A 48 mm bundle of cables rises along the turning axis of a robot's column, and a bracket on the column's deck must hold the clamp that makes the bundle's top turn with it. The clamp has an M12 stud, level and square to the axis, 223 mm above the deck's seat; its foot stands on a face 50 mm from the axis. In the deck, a 98 mm opening surrounds a fixed 85 mm tube that rises 8 mm above the seat, and the seat is a milled recess 48.6 mm wide, reaching 89.3 mm from the axis, with 10 mm corners and two M8 threads at 77 mm, 24 mm apart. The bundle twists the clamp with about 3 N m, back and forth at every swing; 400 a year, fitted by hand through a hatch.

The bracket mainly resists twist, and it has to slip in beside a tube that doesn't turn with it. An L folded from 4.76 mm mild steel, 48 mm wide, is enough.

The upright's face stands 50 mm from the axis, as the clamp asks, and so passes the fixed tube with 7.5 mm to spare. Twist gives 3,000 / (48 × 4.76² / 3) = 8 MPa, and the clamp's place turns by about 0.3°.

The foot is 39 mm long and fits the recess with 0.3 mm at each side. The recess sets the angle within a degree or two, so the fitter needn't align anything through the hatch. With that play it can't take the twist; the friction under the two M8 screws does. Tightened to 15 kN each, at a friction of 0.1, they hold 2 × 15,000 × 0.1 × 12 = 36,000 N mm, or 36 N m against 3. The foot's outer corners are rounded 10 mm to match the cutter's.

A 13.5 mm hole takes the M12 stud, with 20 mm of plate above its centre. The piece is laser-cut, folded, tumbled and powder-coated.

The part in CadQuery (millimetres):

```python
"""Harness bracket."""

import cadquery as cq

CLEAR = {3: 3.4, 4: 4.5, 5: 5.5, 6: 6.6, 8: 9, 10: 11, 12: 13.5, 16: 17.5, 24: 26}
STOCK = 3  # on the machined faces of castings
BEND_R = 1.5  # thicknesses
CUTTER_R = 10  # corners of oblong faces
TIE_W = 20
TIE_H = 50
TIE_STUD = 12
SAG_Z, SAG_R, TWIST_L = 40, 70, 520  # the bundle starts in a slack loop: its lowest point, its bend, and the straight run above it
A1_MOTOR_Z = 420
TIE_FOOT_Z = A1_MOTOR_Z - STOCK  # the harness bracket stands in a recess of the deck, under the hatch
TIE_BRACKET_T = 4.76
TIE_BRACKET_W = 48
TIE_FOOT_R = (42, 89)
TIE_SCREW_SPOTS, TIE_SCREW_D = [(77, -12), (77, 12)], 8
TIE_Z = SAG_Z + SAG_R + TWIST_L + TIE_W / 2


def setback(t):
    """From the outside of a square bend to where the sheet is flat."""
    return t * (1 + BEND_R)


def tie_bracket():
    """Its foot lies on the deck; its upright carries the column's harness clamp."""
    t, bend = TIE_BRACKET_T, setback(TIE_BRACKET_T)
    start, end = TIE_H + bend, TIE_FOOT_R[1]
    high = TIE_Z - TIE_FOOT_Z
    top = high + 20

    bracket = (
        cq.Workplane("XZ")
        .moveTo(end, 0)
        .lineTo(start, 0)
        .tangentArcPoint((TIE_H, bend), relative=False)
        .lineTo(TIE_H, top)
        .lineTo(TIE_H + t, top)
        .lineTo(TIE_H + t, bend)
        .tangentArcPoint((start, t), relative=False)
        .lineTo(end, t)
        .close()
        .extrude(TIE_BRACKET_W / 2, both=True)
        .edges("|Z and >X")
        .fillet(CUTTER_R)
        .edges("|X and >Z")
        .fillet(CUTTER_R)
    )
    screw_holes = (
        cq.Workplane("XY")
        .pushPoints(TIE_SCREW_SPOTS)
        .circle(CLEAR[TIE_SCREW_D] / 2)
        .extrude(t)
    )
    stud_hole = (
        cq.Workplane("YZ", origin=(TIE_H, 0, high))
        .circle(CLEAR[TIE_STUD] / 2)
        .extrude(t)
    )
    return bracket.cut(screw_holes).cut(stud_hole)


result = tie_bracket()
```
